Seal the joint between a motor's flat aluminium housing top and the hollow pedestal that stands on it. The motor gets hosed down and the joint warms to about 95 °C.

From the pedestal's centre: its underside is 41.5 mm square with a 34 mm bore. Four round feet, 7 mm in diameter and 0.8 mm high, stand on a 32 mm square and rest metal to metal on the housing, with an M4 screw through each. The feet set the gap, so your part is squeezed to 0.8 mm whatever the screws' torque. Inside the bore, a cable bush and an earth screw take up everything out to 15.3 mm radius, and they have to stay clear. Nothing moves once it is screwed down. 5,000 a year, fitted by hand.

The gap is fixed at 0.8 mm, so a 1 mm sheet is squeezed by 20%, enough to seal without crushing. NBR stands water and grease and is usable at 95 °C. A flat shape from sheet needs only a cutting die.

The outline is a 40.5 mm square, 0.5 mm inside the pedestal's edge. Its corners are cut back at 45°, 19.1 mm from the centre, which is exactly where the feet begin. So the feet reach the housing, and the screws stay outside the seal line.

The opening is 31.9 mm, which clears the bush and earth screw by about 0.6 mm. That leaves 3.2 mm of rubber at the cut corners, of which about 2.1 mm lies under the pedestal beyond its bore. The corner cuts also locate the gasket between the feet while the pedestal is lowered.

The model, in build123d:

```python
"""Power gasket."""

from math import sqrt
from build123d import *

POWER = dict(side=41.5, height=33.5, bore=34, spacing=32, screw=4, foot=7, gasket=1.5)
GASKET_T = 1
GASKET_WEB = 3.2


def gasket_outline(station):
    """A square with its corners cut back to pass inside the pedestal's feet."""
    diagonal = station["spacing"] / sqrt(2) - station["foot"] / 2
    with BuildSketch() as outline:
        Rectangle(station["side"] - 1, station["side"] - 1)
        Rectangle(2 * diagonal, 2 * diagonal, rotation=45, mode=Mode.INTERSECT)
        fillet(outline.vertices(), 1)
        Circle(diagonal - GASKET_WEB, mode=Mode.SUBTRACT)
    return outline.sketch


with BuildPart() as gasket:
    extrude(gasket_outline(POWER), GASKET_T)

result = gasket.part
```
